We need the body that holds a joint motor's stator and front bearing behind its reducer. Put z = 0 on the reducer's rear face.

- **Reducer:** recess 86 across, 3 deep; six M4 threads on radius 46.5, first at 30°.
- **Wave generator, turning:** its dished back leaves room 37.2 across from z = −11.3 to −7.3, then 42.2 to z = −3.
- **Shaft, 25 mm:** seal 25 × 32 × 4 from z = −10.3; bearing 25 × 37 × 7 from z = −3.5, floating on a 1.3 mm wave spring.
- **Stator:** core 85 across, z = 6 to 32; end turns 64 to 82.6 across, z = 2 to 36.
- **Rear plate:** seats at z = 40, with a spigot 84.99 across, 2.5 deep. Through it come three M3 studs (radius 46, at 70°, 190°, 310°) and a 4 mm dowel (radius 46.5, at 50°).
- **Housing:** bore 114, takes the motor's heat. At 0° its wall is open to the joint's branch, by a hole 104 across, centred on z = 16.

Motor torque peaks at 3.2 N m. 1,000 a year.

Heat decides the material and the outside. The barrel is 6061-T6, 113.8 mm across, so only 0.1 mm of heat paste parts it from the housing over its 40 mm length. The branch's hole takes about 35% of that surface and leaves some 9,300 mm². With paste of 1 W/mK, 100 W cross that film with a drop of about 1.1 K.

Stator bore, bearing seat, seal seat and front pilot must share one axis, so the part is turned.

The bearing's boss gets no length of its own. It reaches forward into the wave generator's hollow, with 2 mm walls, and back inside the front end turns. A ring-shaped recess round it gives those turns 1 mm of air in front.

A thin web parts the seal from the wave spring, which loads the front bearing and lets the shaft grow.

The wall round the stator is 14 mm thick. It has room for six through holes, so long M4 screws clamp plate and barrel to the reducer in one go, and for the stud threads and the dowel hole.

The model, in FreeCAD:

```python
"""Shoulder motor barrel. Fills the housing's bore but for a film of heat paste, so the motor's heat goes straight to the casting. The front bearing floats in it on a wave spring.
Here z = 0 is the middle of the seam at the joint's output; the reducer's rear face, the brief's z = 0, lies at z = 74."""

import math
import FreeCAD as App
import Part
from FreeCAD import Vector

SLIP = 0.04
GLUE = 0.05
PASTE = 0.2
BEARING_PLAY = 0.01
LEAD_IN = 0.5
SEAM_GAP = 0.5  # between a socket's end and the face that turns over it
MOTOR_PILOT = 2
PLATE_PILOT = 2.5
BARREL_FLOOR, RUN_GAP = 3, 1  # between reducer and winding; between what turns and what stands
WINDING_GAP = 1.5  # between end turns and bearing plate
PITCH = {3: 0.5}
CLEARANCE = {4: 4.5}
PILLAR_ANGLES = (60, 180, 300)
PILLAR = dict(stud=10)
CARRIER_DOWEL, CARRIER_DOWEL_IN = 4, 6.5  # and how deep it stands in the motor barrel

# Large motor kit
stator_d, end_turn = 85, 4
collar_w, pilot_d, boss_wall = 1.5, 86, 2
bearing_d, bearing_w = 37, 7
web_bore, web, spring = 31, 1.5, 1.3
seal = (25, 32, 4)
plate, plate_boss_d = 3.5, 43
tie, tie_r = 4, 46.5
carrier_pillar_r, pillar_shift = 46, 10

# Shoulder joint
ring, bore, front_wall = 13, 114, 8
roller_w, cup_l, stator_l = 15, 41, 34

barrel_d = bore - PASTE
face_z = ring / 2 + SEAM_GAP
gear_z = face_z + front_wall
cup_end_z = gear_z + roller_w + cup_l
pilot_z = cup_end_z + RUN_GAP
barrel_z = pilot_z + MOTOR_PILOT
floor_z = pilot_z + BARREL_FLOOR
stator_z = floor_z + RUN_GAP
rotor_z = stator_z + end_turn
# The front bearing and its seal take no length of their own: their boss lies half in the winding, half in the hollow back of the wave generator.
collar_z = rotor_z - collar_w
boss_top_z = collar_z - RUN_GAP
front_bearing_z = boss_top_z - bearing_w
spring_z = front_bearing_z - spring
web_z = spring_z - web
seal_z = web_z - seal[2]
plate_z = stator_z + stator_l + WINDING_GAP + PLATE_PILOT


def chamfered(points):
    corners = []
    for before, (r, z, *size), after in zip([points[-1], *points], points, [*points[1:], points[0]]):
        for other in (before, after) if size else ():
            share = size[0] / math.hypot(other[0] - r, other[1] - z)
            corners.append((r + (other[0] - r) * share, z + (other[1] - z) * share))
        if not size:
            corners.append((r, z))
    return corners


def turned(points):
    """A revolve about z of (radius, z) corners; a third number chamfers that corner."""
    corners = [Vector(r, 0, z) for r, z in chamfered(points)]
    half_section = Part.Face(Part.makePolygon(corners + corners[:1]))
    return half_section.revolve(Vector(0, 0, 0), Vector(0, 0, 1), 360)


def blind_hole(d, depth, tap=0, tap_depth=0, above=0.5):
    """A hole from z = 0 downward, with its thread and the drill's point."""
    r = d / 2
    if tap:
        wall = [(tap / 2, above), (tap / 2, -tap_depth), (r, -tap_depth), (r, -depth)]
    else:
        wall = [(r, above), (r, -depth)]
    return turned([(0, above), *wall, (0, -depth - r * math.tan(math.radians(31)))])


def blind_thread(size, depth):
    return blind_hole(size - PITCH[size], depth + 2.5 * PITCH[size], size, depth)


def screw_hole(size, depth):
    return Part.makeCylinder(CLEARANCE[size] / 2, depth + 1, Vector(0, 0, -depth - 0.5))


def spaced(count):
    return [(n + 0.5) * 360 / count for n in range(count)]


def on_top(hole, r, z, angles):
    return [hole.translated(Vector(r, 0, z)).rotated(Vector(0, 0, 0), Vector(0, 0, 1), a) for a in angles]


# The outside of the boss round shaft seal and front bearing.
seal_r, bearing_r = (d / 2 + boss_wall for d in (seal[1], bearing_d))
barrel_boss = [(seal_r, seal_z), (seal_r, web_z), (bearing_r, web_z), (bearing_r, pilot_z)]

pilot_r = (pilot_d - SLIP) / 2
stator_r = (stator_d + GLUE) / 2
seat_r = (bearing_d + BEARING_PLAY) / 2
room_r = (stator_d + GLUE - 1.6) / 2

barrel_profile = [
    (seal[1] / 2, seal_z, 0.4), *barrel_boss,
    (pilot_r, pilot_z, 0.3), (pilot_r, barrel_z),
    (barrel_d / 2, barrel_z, 1), (barrel_d / 2, plate_z, 1),
    (stator_r, plate_z, LEAD_IN), (stator_r, rotor_z),
    (room_r, rotor_z), (room_r, boss_top_z),
    (seat_r, boss_top_z, 0.3), (seat_r, spring_z),
    (web_bore / 2, spring_z), (web_bore / 2, web_z), (seal[1] / 2, web_z),
]

# The recess for the front end turns.
winding_room = turned([(plate_boss_d / 2, floor_z), (room_r, floor_z), (room_r, boss_top_z), (plate_boss_d / 2, boss_top_z)])

# The three M3 studs in the barrel's wall belong to hexagonal pillars on the rear plate, whose corners clear the housing's bore at any angle.
carrier_pillars = [angle + pillar_shift for angle in PILLAR_ANGLES]
carrier_dowel = [PILLAR_ANGLES[0] - pillar_shift]

barrel_holes = [
    *on_top(screw_hole(tie, plate_z - barrel_z), tie_r, plate_z, spaced(6)),
    *on_top(blind_thread(3, PILLAR["stud"] - plate + 1.5), carrier_pillar_r, plate_z, carrier_pillars),
    *on_top(blind_hole(CARRIER_DOWEL, CARRIER_DOWEL_IN + 0.5), tie_r, plate_z, carrier_dowel),
]

barrel = turned(barrel_profile).cut(winding_room)
for hole in barrel_holes:
    barrel = barrel.cut(hole)

result = barrel
Part.show(result)
```
